Inside a spray gun this piece carries a 3 mm carbide ball that shuts the paint off. Distances run backward from the edge of the valve seat, along the barrel.

- The ball closes a 2 mm hole.
- Paint at up to 22.7 MPa flows round the piece in a 4.3 mm bore.
- An O-ring for a 2.5 mm shaft, centred at 32 mm, keeps paint out of the rear of the gun. Its seat is open to the front.
- A 2.6 mm guide bore follows, from 32.8 to 38 mm.
- A 6 mm thick crossbar, tapped M2.5 x 0.45 right through, lies from 39 to 45 mm. The trigger pulls it back 1.8 mm, and a spring pushes it forward with 166 N when shut.
- Water-based paint, washed out daily.
- 4,000 a year.

The O-ring and guide settle the diameter at 2.5 mm, and the O-ring needs a smooth surface to slide on. Ground stainless 303 wire arrives with both, so only the ends are turned.

The ball rests on the hole's edge with its centre 1.1 mm behind it. The needle's front end therefore lies 2.3 mm back, with a shallow cone, 2 mm wide and 0.6 mm deep, that centres the ball for soldering. The rear end is flush with the crossbar at 45 mm, which makes the needle 42.7 mm long. The last 6 mm are threaded M2.5, the full depth of the bar, and the tip is chamfered to start the thread. The thread is as wide as the shaft and would cut the O-ring if pushed through it. The ring therefore goes on from the front, over the soldered ball, which stretches it from 2.5 to 3 mm, and enters its seat together with the needle.

Keeping one diameter leaves 0.9 mm all round for paint in the 4.3 mm bore. The spring's 166 N on the thread's core of about 3 mm² gives 56 MPa.

The model, in FreeCAD:

```python
"""Needle. z runs forward along the barrel; the edge of the valve seat lies at z = 28."""

from math import sqrt
import FreeCAD as App
import Part
from FreeCAD import Vector

BALL, HOLE, SEAT = 3, 2, 28
GUN_BALL = SEAT - sqrt(BALL ** 2 - HOLE ** 2) / 2
NEEDLE_END = GUN_BALL - 1.15
NEEDLE = [(0, -17), (1.9, -17), (2.5, -16.7), (2.5, NEEDLE_END), (2, NEEDLE_END), (0, NEEDLE_END - 0.6)]

points = [Vector(d / 2, 0, z) for d, z in NEEDLE]
profile = Part.Face(Part.makePolygon(points + points[:1]))
result = profile.revolve(Vector(0, 0, 0), Vector(0, 0, 1), 360)

Part.show(result)
```
